A folded sheet cover, 620 mm high, closes the front and top of a saw's vertical slide. This part closes one side of it, left or right, so 120 a year are needed. Distances run back from the cover's front: the cover's top ends at 214 mm, the slide plate's 20 mm edge lies from 215 to 235 mm, and the carriage plate, past which the slide travels 350 mm, stands at 325 mm. Between those two plates are guide rails and a ball screw that must be shielded from spray. Fixed guide supports there come within 2 mm of this part's inner face. The cover must come off for service.

The side has two jobs: to close the cover, and to shade the guides behind the slide plate. It therefore runs on past the plate to 310 mm, which hides most of the rails and the screw from the side and stops 15 mm short of the carriage plate.

It is a flat panel, 310 × 620 mm, laser-cut from 2 mm DC01 and welded to the cover's front and top. It stays flat because the guide supports pass 2 mm inside it; a stiffening flange turned inward would hit them.

Three 6.6 mm holes on the line of the slide plate's edge, 225 mm back, take M6 screws from outside, so the whole cover comes off with six. They sit at 60, 310 and 560 mm, evenly about mid-height. The same panel, turned over, fits the other side. Corners are rounded to 4 mm.

The part in build123d (millimetres):

```python
"""Slide cover side."""

import itertools
from build123d import *

X, Y, Z = Vector(1, 0, 0), Vector(0, 1, 0), Vector(0, 0, 1)


def row(count, pitch, middle=0):
    return tuple(middle + (k - (count - 1) / 2) * pitch for k in range(count))


def grid(*axes):
    return list(itertools.product(*(a if isinstance(a, tuple) else (a,) for a in axes)))


CLEAR = {3: 3.4, 4: 4.5, 5: 5.5, 6: 6.6, 8: 9, 10: 11, 12: 13.5, 16: 17.5}
PLATE = 20
SHEET = 2
HOOD_H = 620
HOOD_D = 215
HOOD_SIDE_D = 310
HOOD_SCREWS = row(3, 250, 310)
DOWN = (Align.CENTER, Align.CENTER, Align.MAX)


def on(origin, normal=Z, across=None):
    """A place whose z is the normal and whose x lies across."""
    return Plane(Vector(origin), x_dir=(Y if abs(normal.X) > 0.5 else X) if across is None else across, z_dir=normal).location


def holes(points, d, depth, normal=Z):
    with Locations(*[on(p, normal) for p in points]):
        Cylinder(d / 2, depth, align=DOWN, mode=Mode.SUBTRACT)


def outline(corners, radius=0, plane=Plane.XY):
    turn = sum(a[0] * b[1] - a[1] * b[0] for a, b in zip(corners, corners[1:] + corners[:1]))
    with BuildSketch(plane) as sketch:
        Polygon(*(corners if turn > 0 else corners[::-1]), align=None)
        if radius:
            fillet(sketch.vertices(), radius)
    return sketch.sketch


def oblong(xs, ys, radius=0, plane=Plane.XY):
    return outline([(xs[0], ys[0]), (xs[1], ys[0]), (xs[1], ys[1]), (xs[0], ys[1])], radius, plane)


with BuildPart() as side:
    extrude(oblong((0, HOOD_SIDE_D), (0, HOOD_H), 2 * SHEET), SHEET)
    holes(grid(HOOD_D + PLATE / 2, HOOD_SCREWS, SHEET), CLEAR[6], SHEET)

result = side.part
```
